A drive wheel for automated trucks needs a centre that carries a bonded rubber tyre, 230 mm outside, 21 mm thick and 70 mm wide. From the tyre's middle plane, the shaft's 104 mm flange meets it at −19 mm, with a 50 mm spigot 12 mm long and five M12 studs on an 80 mm circle that end at −61 mm. A fixed gearbox boss reaches in from the other side as far as −1 mm and is up to 141 mm across at the tyre's edge. The wheel bears 10,000 N and 3,200 N sideways at the floor and passes 370 N·m. Yearly number: 300.

The gearbox boss has to stand inside the wheel, so the centre is a deep dish: a hub at the outer side and a rim that reaches back over the boss. Cast iron in a sand mould gives this form with little machining. The rim, the bore and the faces are turned.

The rim is 188 mm outside and tapers inside from 170 mm at its mouth to 166 mm, which helps it out of the mould and leaves over 14 mm round the boss. Three grooves, 8 mm wide and 2 mm deep, key the tyre against side loads; under them at least 7.3 mm of iron remains.

The hub is 25 mm thick, from the flange out to −44 mm, and leaves 17 mm of stud for washer and nut. Its 108 mm face gives the nuts a full seat and spreads to 140 mm where it meets the disc. The 50 mm bore centres on the spigot, and the stud holes are 13.5 mm, so they don't fight it.

The part in build123d (millimetres):

```python
"""Wheel centre."""

import math
from build123d import *

WHEEL_D, WHEEL_W = 230, 70
CLEAR = {3: 3.4, 4: 4.5, 5: 5.5, 6: 6.6, 8: 9, 10: 11, 12: 13.5}


def circle(d, count, start=0, z=0, centre=(0, 0)):
    """Points evenly spaced on a circle of diameter d."""
    turns = [math.radians(start + 360 * k / count) for k in range(count)]
    return [(centre[0] + d / 2 * math.cos(a), centre[1] + d / 2 * math.sin(a), z) for a in turns]


RIM_D = 188
DISH_D = 156
DISH_X = -31
STUD_PCD = 80
STUD_COUNT = 5
HUB_X, HUB_D, HUB_FOOT_D = -44, 108, 140
RIM_BORE = 168
DISC_X = -19
WHEEL_PILOT = 50
WHEEL_STUDS = circle(STUD_PCD, STUD_COUNT, 180)  # M12
WHEEL_CENTRE = [(WHEEL_PILOT, HUB_X, 1), (HUB_D, HUB_X), (HUB_FOOT_D, DISH_X), (DISH_D - 8, DISH_X), (DISH_D, -WHEEL_W / 2), (RIM_D, -WHEEL_W / 2), (RIM_D, WHEEL_W / 2), (RIM_BORE + 2, WHEEL_W / 2, 1), (RIM_BORE - 2, DISC_X, 6), (WHEEL_PILOT, DISC_X, 1)]
RIM_GROOVES, RIM_GROOVE_W, RIM_GROOVE_D = (-22, 0, 22), 8, RIM_D - 4  # they key the tyre
Z = Vector(0, 0, 1)
UP = (Align.CENTER, Align.CENTER, Align.MIN)


def corners(points):
    """A half section with its chamfers worked out: (diameter, z)."""
    out = []
    for k, (d, z, *edge) in enumerate(points):
        here = Vector(d / 2, z)
        for other in (points[k - 1], points[(k + 1) % len(points)]) if edge else ():
            cut = here + (Vector(other[0] / 2, other[1]) - here).normalized() * edge[0]
            out.append((2 * cut.X, cut.Y))
        out += [] if edge else [(d, z)]
    return [p for k, p in enumerate(out) if math.dist(p, out[k - 1]) > 1e-6]


def section(points):
    return Face(Wire.make_polygon([(d / 2, 0, z) for d, z in corners(points)]))


def band(outside, bore, low, high):
    """The sketch of a groove or tube."""
    return section([(bore, low), (outside, low), (outside, high), (bore, high)])


def facing(spots, way):
    return [Plane(spot, z_dir=way).location for spot in spots]


def level(spots, z):
    return [(x, y, z) for x, y, *_ in spots]


def drill(spots, d, depth, way=-Z, lead=0.0):
    with Locations(*facing(spots, way)):
        Cylinder(d / 2, depth, align=UP, mode=Mode.SUBTRACT)
        if lead:
            Cone(d / 2 + lead, d / 2, lead, align=UP, mode=Mode.SUBTRACT)


def rim_blank():
    with BuildPart() as blank:
        revolve(section(WHEEL_CENTRE), Axis.Z)
        for z in RIM_GROOVES:
            revolve(band(WHEEL_D, RIM_GROOVE_D, z - RIM_GROOVE_W / 2, z + RIM_GROOVE_W / 2), Axis.Z, mode=Mode.SUBTRACT)
    return blank.part


with BuildPart() as centre:
    add(rim_blank())
    drill(level(WHEEL_STUDS, HUB_X), CLEAR[12], DISC_X - HUB_X, Z)

result = centre.part
```
